On the end of a travelling screw, pitch 0.25 mm, sits the piece that turns it and ends its travel. Datum: the screw axis.

- Screw end: Ø3.53, 4.5 mm long, with a shoulder.
- Drive: a hardened pin, Ø2.02, must stand 4.3 mm from the axis, pointing at the motor, and slides in the motor's slot.
- The motor's Ø4 shaft end reaches up to 1.1 mm past this part's outer face at the outer stop.
- Stops: two fixed lugs, 8.11 mm apart face to face, reach to 5.5 mm from the axis. Travel must end after 21 turns, without drawing the thread tight, under 200 N·mm by hand.
- A sliding vane, Ø5.6 bore, 1 mm thick, is sprung against this part from the screw side.
- It also serves as the pointer behind a scale window.

It runs in a Ø15 bore at 960 rpm. Yearly need: 300.

An axial stop would wedge the thread, so the disc stops by rotation. Each face has a dog 2 mm wide and 0.3 mm high that strikes a lug sideways. It bites 0.17 mm. One turn earlier it passes 0.25 − 0.17 = 0.08 mm clear, less about 0.03 mm that the screw advances while passing. At 200 N·mm the flank carries 200/(6.2 x 1.43 x 0.17) = 133 MPa, which 303 stainless stands. Left bright, it also makes a visible pointer.

The disc is turned and reamed, then both faces are milled down round the dogs. It is Ø14, giving 0.5 mm all round in the bore, and 3.2 mm thick over the dogs.

The Ø3.5 bore presses on the screw. A Ø2 hole at 4.3 mm takes the pin as a press fit, opposite the dogs. A Ø4.6 recess, 1.7 mm deep, lets the motor shaft in. The Ø5.5 hub carries the vane against a Ø6.3 shoulder.

The part in FreeCAD (millimetres):

```python
"""Flag disc. Carries the drive pin and both dogs, and moves the switch vane; its bright rim is the scale's pointer."""

import math

import FreeCAD as App
import Part
from FreeCAD import Vector

PIN_D = 2
POCKET_R = 1.6
FLAG_D, FLAG_T, FLAG_RIM_Z, FLAG_BORE = 14, 2.6, 3.5, 3.5
FLAG_HUB_D, FLAG_HUB_L, FLAG_SHOULDER_D, FLAG_BOSS_D, FLAG_EDGE = 5.5, 3, 6.3, 6.5, 0.2
SHAFT_WAY_D, SHAFT_WAY_DEPTH = 4.6, 1.7
DRIVE_PIN_AT = 4.3
DOG_WIDTH = 2
DOG_T = 0.3
DOG_Z, FLAG_L = FLAG_RIM_Z - DOG_T, FLAG_RIM_Z + FLAG_T + DOG_T


def dog_sketch():
    """The flag's boss with the dog, which runs out past the rim."""
    boss_r = FLAG_BOSS_D / 2
    x = DOG_WIDTH / 2
    end_y = -(FLAG_D / 2 + 1)

    # Each pocket arc touches the dog's side and the boss
    centre_x = x + POCKET_R
    centre_y = -math.sqrt((boss_r + POCKET_R) ** 2 - centre_x ** 2)
    centre = Vector(centre_x, centre_y, 0)
    on_dog = Vector(x, centre_y, 0)
    on_boss = centre * (boss_r / (boss_r + POCKET_R))
    middle = centre + ((on_dog + on_boss) * 0.5 - centre).normalize() * POCKET_R

    def opposite(p):
        return Vector(-p.x, p.y, 0)

    end = Vector(x, end_y, 0)
    edges = [
        Part.LineSegment(opposite(end), end).toShape(),
        Part.LineSegment(end, on_dog).toShape(),
        Part.Arc(on_dog, middle, on_boss).toShape(),
        Part.Arc(on_boss, Vector(0, boss_r, 0), opposite(on_boss)).toShape(),
        Part.Arc(opposite(on_boss), opposite(middle), opposite(on_dog)).toShape(),
        Part.LineSegment(opposite(on_dog), opposite(end)).toShape(),
    ]
    return Part.Face(Part.Wire(edges))


hub = Part.makeCylinder(FLAG_HUB_D / 2, FLAG_HUB_L)
shoulder = Part.makeCylinder(FLAG_SHOULDER_D / 2, DOG_Z - FLAG_HUB_L, Vector(0, 0, FLAG_HUB_L))
disc = Part.makeCylinder(FLAG_D / 2, FLAG_L - DOG_Z, Vector(0, 0, DOG_Z))
flag = hub.multiFuse([shoulder, disc]).removeSplitter()

around_dog = Part.makeCylinder(FLAG_D, DOG_T).cut(dog_sketch().extrude(Vector(0, 0, DOG_T)))
for z in (DOG_Z, FLAG_L - DOG_T):
    flag = flag.cut(around_dog.translated(Vector(0, 0, z)))

flag = flag.cut(Part.makeCylinder(FLAG_BORE / 2, FLAG_L + 2, Vector(0, 0, -1)))
flag = flag.cut(Part.makeCylinder(SHAFT_WAY_D / 2, SHAFT_WAY_DEPTH + 1, Vector(0, 0, FLAG_L - SHAFT_WAY_DEPTH)))
flag = flag.makeChamfer(FLAG_EDGE, [e for e in flag.Edges if e.CenterOfMass.z < 0.01])
flag = flag.cut(Part.makeCylinder(PIN_D / 2, FLAG_L + 2, Vector(0, DRIVE_PIN_AT, -1)))

result = flag
Part.show(result)
```
